Each of a drone's four motor cups has a marker lamp in its outer end, and this part lets the light out and closes the hole. Taking the motor axis and the cup's top face as datum, the window is 11.5 mm wide and runs from 3.4 to 9.9 mm below the top, with 2 mm corners, through a frame whose face is 14 mm from the axis. A lamp board of 9 x 5.8 x 1 mm sits centrally behind it, its outer face 10 mm from the axis and its components facing out; it has no other support. Nothing may stand more than 16 mm from the axis. It meets sun, dust and knocks in a rucksack, and 80,000 are used a year.

Polycarbonate suits a lamp at the end of an arm, where knocks land first, and 80,000 a year call for a mould. The plain grade yellows and grows brittle in the sun, so the lens is moulded in a UV-stabilised one.

The lens enters from outside. Nothing in the window would stop a plain plug: at 11.48 mm wide it would pass the 11.5 mm opening and could slide on into the cup. So a rim of 13.1 x 8.1 mm seats on the frame's face, which is 0.9 mm wide round the window. Pressed home, the lens has its back 10 mm from the motor axis, and no jig is needed to set its depth. Behind the rim the plug is 11.3 mm wide at the back and widens outward by 0.6°, as the window does; the mould's rear half draws off it backward, and a gap of 0.1 mm all round takes the adhesive. The front is curved and stands 15 mm from the motor axis, 1 mm proud of the frame, which leaves the rim 0.7 mm thick at its ends.

A pocket of 7.4 x 4.2 mm, 1.4 mm deep, clears the components. Round it a ledge of 0.8 mm is left for the board's edge, which is bonded there, so the lens carries the board.

Ahead of the pocket the plug would still be 3.6 mm thick and prone to sink marks. Two cells, 3.2 mm wide with a 0.8 mm rib between them, bring the front wall down to 1.3 to 1.4 mm.

The part in CadQuery (millimetres):

```python
"""Lamp lens, of UV-stabilised polycarbonate."""

import cadquery as cq

THIN_BOARD = 1.0
CUP_D = 27
LAMP_W, LAMP_TOP, LAMP_BOTTOM, LAMP_BOARD_X = 11.5, -3.4, -9.9, 9

back, face, middle = LAMP_BOARD_X + THIN_BOARD, CUP_D / 2 + 0.5, (LAMP_TOP + LAMP_BOTTOM) / 2  # face: that of the window's frame


def prism(width, height, r, a, b, draft=0.0, y=0.0):
    """A rounded rectangle extruded from a to b along x; it narrows toward b by the draft."""
    outline = cq.Sketch().rect(width, height).vertices().fillet(r)
    return cq.Workplane("YZ", origin=(a, y, middle)).placeSketch(outline).extrude(b - a, taper=draft)


def lamp_window(x0, x1, grow=0.0, draft=0.0):
    return prism(LAMP_W + 2 * grow, LAMP_TOP - LAMP_BOTTOM + 2 * grow, 2 + grow, x0, x1, draft)


# plug, and the rim that stops it on the frame
lens = lamp_window(back, face + 0.5, -0.1, -0.6).union(lamp_window(face, 16, 0.8, 0.6))
lens = lens.intersect(cq.Workplane("XY").center(-55, 0).circle(70).extrude(-15))

lens = lens.cut(prism(7.4, 4.2, 1, back, back + 1.4, 2))
for s in (1, -1):  # two cells
    lens = lens.cut(prism(3.2, 4, 1, back + 1, face - 0.4, 2, y=s * 2))

result = lens
```
